- The turning half of a titrator's valve: it joins a centre port to one of two others by a quarter turn.
- Datum: valve axis, z = 0 on the flange of the stem that drives it. The fixed, flat port face is at z = 11.
- Ports: 1.5 mm bores, one on the axis and two 4 mm out, 90 degrees apart.
- The stem pushes up with 60 N. Its blade is 3 mm thick and 3.5 tall, with one flank on the axis, so it fits one way only. At each end of the turn that flank lies along the line from the centre port to the outer port to be joined; seen from above, looking toward the outer port, the blade is on the right of the line. The stem can give 0.7 N·m in running, and 2 N·m when its motor stalls.
- Chamber: plastic bore of 15 mm. Liquid that weeps past the face must not get down to the steel stem.
- An 11.5 x 2 mm O-ring is available for this.
- Titrants: acids, alkalis and solvents; no metal in contact.
- 1,500 a year.

PTFE suits both the titrants and a face that slides under load. The part is turned from rod, 14.8 mm across and 11 long, with 0.1 mm of play all round in the chamber.

The sealing face is cut back to 12 mm. With the groove taken off, 60 N gives 0.57 MPa, low enough to limit creep. The face is lapped.

A groove 1.5 mm wide and 1 deep runs from the centre to 4 mm out, so at each end of the turn it joins the centre port to one other.

The O-ring sits in a groove with an 11.6 mm floor. The gap of 1.7 mm squeezes its 2 mm cord by 15% and keeps weeping liquid above the stem.

The driving slot is 3 mm wide and 4 deep, and lies to one side of the axis like the blade. At 0.7 N·m its flanks see about 6 MPa at the outer ends, but at the 2 N·m of a stall about 17 MPa, and PTFE yields at about 10. As drawn, the slot is spoilt if the rotor ever sticks: before the part is made, the motor's current limit must be set so that the stem gives no more than 0.7 N·m. The slot stops 1 mm below the O-ring's groove.

The model, in CadQuery:

```python
"""Valve rotor."""

import cadquery as cq

RING_GROOVE_D, RING_GROOVE_W = 11.6, 2.7  # for the valve rotor's 11.5 x 2 O-ring, squeezed by 15%
PASSAGE_D = 1.5
CHANNEL_DEEP = 1
VALVE_PORT_R = 4
LINER_BORE = 15
ROTOR_D, ROTOR_L, ROTOR_FACE_D, ROTOR_GROOVE_Z, ROTOR_SLOT = LINER_BORE - 0.2, 11, 12, 5, 4
ROTOR_SLOT_W = 3


def turned(profile):
    """Revolves a section of (diameter, z) corners about Z."""
    return (
        cq.Workplane("XZ")
        .polyline([(d / 2, z) for d, z in profile])
        .close()
        .revolve(360, (0, 0, 0), (0, 1, 0))
    )


def ring_groove(d, z0, z1, floor=RING_GROOVE_D):
    return [(d, z0), (floor, z0), (floor, z1), (d, z1)]


ROTOR_GROOVE = (ROTOR_GROOVE_Z, ROTOR_GROOVE_Z + RING_GROOVE_W)  # its O-ring keeps what weeps from the face out of the drive
VALVE_ROTOR = [(0, 0), (ROTOR_D - 0.8, 0), (ROTOR_D, 0.4), *ring_groove(ROTOR_D, *ROTOR_GROOVE), (ROTOR_D, ROTOR_L - 1), (ROTOR_FACE_D, ROTOR_L - 1), (ROTOR_FACE_D, ROTOR_L), (0, ROTOR_L)]

channel = (
    cq.Workplane("XY", origin=(-VALVE_PORT_R / 2, 0, ROTOR_L))
    .slot2D(VALVE_PORT_R + PASSAGE_D, PASSAGE_D)
    .extrude(-CHANNEL_DEEP)
)
drive_slot = cq.Workplane("XY").box(2 * ROTOR_D, ROTOR_SLOT_W, ROTOR_SLOT, centered=(True, False, False))

rotor = turned(VALVE_ROTOR).cut(channel).cut(drive_slot)

result = rotor
```
